- Links a drive shaft to its coupling through a brass pin that breaks in a jam. The broken pin must be easy to replace.
- Datum: the end of the shaft.
- The shaft's stub is 5.9 across, with a 2 mm cross hole 4.5 from the end. A thread shoulder stands 10.5 from the end.
- The coupling has a 12 mm bore and grips the last 9 mm. Its M4 set screw also sits 4.5 from the end, at right angles to the pin.
- The pin is half-hard brass, 2 x 10, and shears at 740 N on each face. It has to part at about 4.4 N m, and carry torque only.
- The holes in sleeve and stub may each lie 0.02 off the axis.
- Speed 200 rpm, either way round. 40 a year.

Only the brass may give way, so the sleeve is 17-4PH. At 740 N the pin presses on 2 mm of the wall's thickness, 2 wide, with 185 MPa, which leaves no mark.

The bore of 6 sets the shear circle: 740 x 2 x 3 mm = 4.4 N m. It also leaves 0.05 of float round the stub. That is more than the two holes can lie apart, so any sleeve and shaft line up and the pin is not loaded by misalignment.

The sleeve is 10 long, which keeps it 0.5 off the shaft's shoulder, and 11.98 across for the coupling's bore. The pin ends 1 below the surface on each side, so the coupling keeps the pieces in after a break. A flat 0.5 deep takes the set screw, whose burr then cannot jam the sleeve in the coupling.

Outside and bore are turned in one chucking. The pin's hole is reamed through both walls in line, with sharp edges in the bore for a clean shear.

The model, in build123d:

```python
"""Shear sleeve. Origin at the pin, which the coupling's bore keeps in once it has sheared"""

from build123d import *

FLAT = 0.5
FLAT_L = 5.6
SLIP = 0.02
SHEAR_PIN_D = 2
SHEAR_BORE = 6
SHEAR_SLEEVE_D = 12
SHEAR_SLEEVE_L = 10
COUPLING_X = 108
COUPLING_L = 31
COUPLING_GRIP = 9
COUPLING_SCREW_IN = 4.5
COUPLING_SCREW_X = (COUPLING_X + COUPLING_SCREW_IN, COUPLING_X + COUPLING_L - COUPLING_SCREW_IN)
SHEAR_X, SHAFT_END_X = COUPLING_SCREW_X[0], COUPLING_X + COUPLING_GRIP
ON_BASE = (Align.CENTER, Align.CENTER, Align.MIN)
TO_LEFT = Rot(0, -90, 0)
TO_FRONT = Rot(90, 0, 0)


class SteppedHole(BasePartObject):
    """A hole of (diameter, depth) steps, sunk along -z from each current place."""

    def __init__(self, *steps):
        outline = [(0, steps[0][1]), *steps] + [(0, steps[-1][1])] * (steps[-1][0] > 0)
        half = Face(Wire.make_polygon([(d / 2, 0, -depth) for d, depth in outline]))
        super().__init__(Solid.revolve(half, 360, Axis.Z), mode=Mode.SUBTRACT)


def plain_hole(d, depth, above=1):
    SteppedHole((d, -above), (d, depth))


SLEEVE_PIN_HOLE = TO_FRONT * Pos(0, 0, SHEAR_SLEEVE_D / 2)
SLEEVE_FLAT = Pos(0, 0, SHEAR_SLEEVE_D / 2 - FLAT)

with BuildPart() as sleeve:
    with Locations(Pos(SHAFT_END_X - SHEAR_X, 0, 0) * TO_LEFT):
        Cylinder((SHEAR_SLEEVE_D - SLIP) / 2, SHEAR_SLEEVE_L, align=ON_BASE)
        Hole(SHEAR_BORE / 2)
    with Locations(SLEEVE_PIN_HOLE):
        plain_hole(SHEAR_PIN_D, SHEAR_SLEEVE_D)
    with Locations(SLEEVE_FLAT):
        Box(FLAT_L, SHEAR_SLEEVE_D, 2 * FLAT, align=ON_BASE, mode=Mode.SUBTRACT)

result = sleeve.part
```
